- Job: carries the maker's colour on the front of a bench-top laboratory analyzer, visible from a standing position.
- Seat: a flat, vertical, powder-coated aluminium rail, 64 mm high. Its top 4 mm curve away into a bend.
- Position: centred 95 mm from the rail's left end and 32 mm above its lower edge. The rail runs on far to the right.
- No holes may be made in the rail.
- Environment: indoors; wiped with mild disinfectant.
- Load: none but wiping.
- Quantity: 400 a year.

The badge only has to be seen and survive wiping, so a flat piece is enough. I cut it with a router from 1 mm blue ABS sheet: the colour goes right through, and 400 a year don't justify a mould. A laser would melt the edge and give off hydrogen cyanide.

It is an ellipse of 88 x 37 mm. That leaves 13.5 mm of rail below it and 9.5 mm between its top and the start of the bend, so the whole back lies on flat metal and can be bonded without holes. An ellipse has no corners for a cloth to catch and lift.

CAD program (CadQuery, mm):

```python
"""Badge. The origin is the middle of its back; x runs along the rail, y up and z out of it."""

import cadquery as cq

BADGE_SIZE = (88, 37, 1)

result = (
    cq.Workplane("XY")
    .ellipse(BADGE_SIZE[0] / 2, BADGE_SIZE[1] / 2)
    .extrude(BADGE_SIZE[2])
)
```
